Balls of 4 mm run through an aluminium slider on their way back to the loaded side of a guide. Your part lines that way, so they roll quietly and don't wear the aluminium.

The slider is 116 long, with a through bore of 7.15. End caps close both ends and continue the way with a 4.4 channel. Datum is the slider's middle: 22 mm to one side of it, a 4.2 mm grease hole enters the bore from above. Grease from it must reach the balls.

The balls push each other along in either direction, at about 0.25 m/s; there is no other load. Assemblers will slide the part in from one end without looking at which way round or how turned it is, and it must still work. 5 to 40 °C, greased. Yearly need: 2,400.

Acetal runs quietly against steel balls and stands grease. A moulded sleeve would need a core 4.4 across and over 115 long, 26 diameters, which would bend. So I saw it from tube and turn it.

Outside it is 7.0, which slides into the 7.15 bore. The 4.4 bore matches the caps' channel and leaves a 1.3 wall. It is 115.6 long, so the caps shut it in with 0.4 of play. The ends are chamfered 0.3, so a ball crossing the joint meets no sharp edge.

Fitting it blind decides the grease way. A ring groove, 3 wide and down to 6.2, lies 22 from the middle, with a 2 mm hole drilled across it. The groove carries grease round to the hole at any angle. A second groove and hole at 22 on the other side make both ends alike. The wall under a groove is still 0.9.

CAD program (FreeCAD, mm):

```python
"""Return sleeve. Shut in between two caps. Both ends are alike: however it lies, one of its ring grooves is under the grease drop."""

import FreeCAD as App
import Part
from FreeCAD import Vector

MOUTH = 0.3
CHANNEL_D = 4.4
SLEEVE_D = 7
SLIDER_L = 116
GREASE_X = -22
SLEEVE_L, SLEEVE_HOLE, SLEEVE_GROOVE_W, SLEEVE_GROOVE_D = SLIDER_L - 0.4, 2, 3, 6.2
SIDES = (-1, 1)
PLUS_X = Vector(1, 0, 0)

bottom = Vector(0, 0, -SLEEVE_L / 2)
sleeve = Part.makeCylinder(SLEEVE_D / 2, SLEEVE_L, bottom)
sleeve = sleeve.cut(Part.makeCylinder(CHANNEL_D / 2, SLEEVE_L, bottom))
sleeve = sleeve.makeChamfer(MOUTH, [e for e in sleeve.Edges if isinstance(e.Curve, Part.Circle)])

for end in SIDES:
    z = end * GREASE_X
    base = Vector(0, 0, z - SLEEVE_GROOVE_W / 2)
    ring = Part.makeCylinder(SLEEVE_D, SLEEVE_GROOVE_W, base)
    ring = ring.cut(Part.makeCylinder(SLEEVE_GROOVE_D / 2, SLEEVE_GROOVE_W, base))
    sleeve = sleeve.cut(ring)
    sleeve = sleeve.cut(Part.makeCylinder(SLEEVE_HOLE / 2, 2 * SLEEVE_D, Vector(-SLEEVE_D, 0, z), PLUS_X))

result = sleeve
Part.show(result)
```
